Two sensors of a survey boat hang on legs from the ends of one cross arm, which swings them aft for transport. Design the arm. Datum: the boat's centre line, with the legs down.

- It turns in two bearings of 20.1 mm bore, 30 wide, centred 78 to each side.
- Stop collars are fixed at 47.6 to each side by 5 mm spring pins, which lie 45 degrees from upright, leaning aft at the top.
- Leg brackets, 34 wide, centred at 297, have fore-and-aft pins of the same size at 306. The arm ends flush with them.
- End plugs are made to suit.
- Load: 100 N forward on one sensor, 185 below the axis. One collar may take it all.
- Sun and brackish spray. 25 a year.

The knock bends and twists the arm at once. Bending peaks in the nearer bearing: 100 N × 219 mm = 21.9 N m. Torque is 100 × 185 = 18.5 N m, all of it going to one collar.

A 20 mm tube of 6061-T6 with a 1.5 mm wall sees 58 MPa in bending and 25 MPa in shear, about 72 MPa together, against a yield near 240. The section at the collar's pin hole comes out about the same.

The pins settle the wall. At 18.5 N m each side of a pin pushes with 1,000 N, which is 133 MPa on 5 × 1.5 mm of metal. A 1 mm wall would see about 195 MPa, too near yield for a joint that must stay free of play.

The tube is sawn to 628 mm, and its four cross holes are drilled in one jig, since their angles clock the legs to the stops. Black anodising protects it.

The model, in build123d:

```python
"""Arm tube."""

from build123d import *

X, Y, Z = Vector(1, 0, 0), Vector(0, 1, 0), Vector(0, 0, 1)
PORT, STARBOARD = 1, -1
SIDES = (PORT, STARBOARD)
BASE = (Align.CENTER, Align.CENTER, Align.MIN)
CUT = Mode.SUBTRACT
POST_Y = 78
POST_D = 20
TUBE_WALL = 1.5
ARM_HALF = 314
ARM_STOW = 90
CLAMP_W = 30
COLLAR_PIN = 15
ARM_PIN_D = 5
COLLAR_Y, COLLAR_WAY = POST_Y - CLAMP_W / 2 - 0.4, X.rotate(Axis.Y, -ARM_STOW / 2)
LEG_Y = 297
KNUCKLE_PIN_Y = 9


def at(point, way=Z, x=None):
    """A place whose own Z points along way."""
    return Plane(Vector(point), x_dir=x, z_dir=way).location


def drill(d, start, way, depth):
    with Locations(at(start, way)):
        Cylinder(d / 2, depth, align=BASE, mode=CUT)


ARM_HOLES = [hole for side in SIDES for hole in (
    (ARM_PIN_D, Y * side * (COLLAR_Y - COLLAR_PIN), COLLAR_WAY.cross(Y), True), (ARM_PIN_D, Y * side * (LEG_Y + KNUCKLE_PIN_Y), X, True))]
d = POST_D
start = -Y * ARM_HALF
way = Y
length = 2 * ARM_HALF
holes = ARM_HOLES
wall = TUBE_WALL

with BuildPart() as part:
    with BuildSketch(Plane(Vector(start), z_dir=way)):
        Circle(d / 2)
        Circle(d / 2 - wall, mode=CUT)
    extrude(amount=length)
    for size, middle, across, both in holes:
        drill(size, middle + across * d, -across, 2 * d if both else d)

result = part.part
```
